One hand must unlock two ladder hinges at once by pulling this piece; 90,000 a year.

Datum: the line through the two hinge levers. They are centred 165 mm either side of the middle; the hinges' inner faces are at 154.2 mm and, from 36 mm along the ladder, the stiles' are at 152.5 mm. Each lever has a through hole, 10.25 mm round with two flats 6.25 mm apart, which begins 155.5 mm and ends 174.5 mm from the middle. With the lock home, the flats run along the ladder, tilted 3.9° towards one face.

A rung, 30 mm square with 4 mm corners, lies parallel to the datum, its centre 111 mm along the ladder and 13 mm further from that face. Rest against it, below the tread whichever end is up. Feet need 280 mm clear.

It swings 30° away from the rung. The levers together resist with 1.1 to 3.1 N m; the pull should stay under 50 N. Expect a 250 N yank with one lever jammed, and rain.

A 10 mm rod, bent to a U, does the job. Its legs are 290 mm apart on centre, leaving a nominal 280 mm.

The arm is 111 mm, so the cross rod lies beside the middle of the rung and stays below the tread either way up. It also keeps the pull low: 3.1 N m / 0.111 = 28 N.

A 250 N yank gives 27.8 N m. If one end takes it all, the leg sees 283 MPa in bending and the flatted end about 350 MPa in torsion. Mild steel would twist, so I use 23MnB4, bent soft, then quenched and tempered to about 850 MPa yield, and zinc plated.

All four bends share a 10 mm centre-line radius, so one tool makes them. The ends have flats 6 mm apart, whose shoulders, 154.6 mm from the middle, keep the bar from sliding sideways. The play in the holes lets each lock find its own depth.

The model, in FreeCAD:

```python
"""Release bar."""

import math

import FreeCAD as App
import Part
from FreeCAD import Vector

PITCH = 280
WIDTH = 355
STILE_T = 25
STILE_WALL = 1.5
STILE_Z = (WIDTH - STILE_T) / 2
SHANK_PLAY = 0.2
HALF = STILE_T / 2 - STILE_WALL - SHANK_PLAY
END_PLAY = 0.4
AXLE = (48.5, 29)
BAR_D, BAR_BEND, BAR_CHAMFER = 10, 10, 1.2
BAR_ARM = PITCH / 2 - AXLE[1]  # the cross rod lies beside the middle of the rung, below the tread whichever end is up
BAR_TIP, BAR_LEG = STILE_Z + HALF, STILE_Z - 20  # from the middle of the ladder
BAR_FLATS = 6
FLAT_START = STILE_Z - HALF + END_PLAY

# start, middle and end of each bend
s = BAR_BEND * math.sin(math.pi / 4)
outer, inner = BAR_LEG + BAR_BEND, BAR_LEG - BAR_BEND
top = BAR_ARM - BAR_BEND
bends = [
    (Vector(-outer, 0, 0), Vector(-outer + s, BAR_BEND - s, 0), Vector(-BAR_LEG, BAR_BEND, 0)),
    (Vector(-BAR_LEG, top, 0), Vector(-inner - s, top + s, 0), Vector(-inner, BAR_ARM, 0)),
    (Vector(inner, BAR_ARM, 0), Vector(inner + s, top + s, 0), Vector(BAR_LEG, top, 0)),
    (Vector(BAR_LEG, BAR_BEND, 0), Vector(outer - s, BAR_BEND - s, 0), Vector(outer, 0, 0)),
]

edges = []
start = Vector(-BAR_TIP, 0, 0)
for a, b, c in bends:
    edges.append(Part.LineSegment(start, a).toShape())
    edges.append(Part.Arc(a, b, c).toShape())
    start = c
edges.append(Part.LineSegment(start, Vector(BAR_TIP, 0, 0)).toShape())
path = Part.Wire(edges)

# flats that drive the levers
flats = [
    Part.makeBox(STILE_T, BAR_D, BAR_D, Vector(x, -BAR_D / 2, z))
    for x in (-FLAT_START - STILE_T, FLAT_START)
    for z in (-BAR_FLATS / 2 - BAR_D, BAR_FLATS / 2)
]

profile = Part.Wire(Part.makeCircle(BAR_D / 2, Vector(-BAR_TIP, 0, 0), Vector(1, 0, 0)))
bar = path.makePipeShell([profile], True, False)
ends = [e for e in bar.Edges if abs(e.CenterOfMass.x) > BAR_TIP - 0.001]
result = bar.makeChamfer(BAR_CHAMFER, ends).cut(flats)
Part.show(result)
```
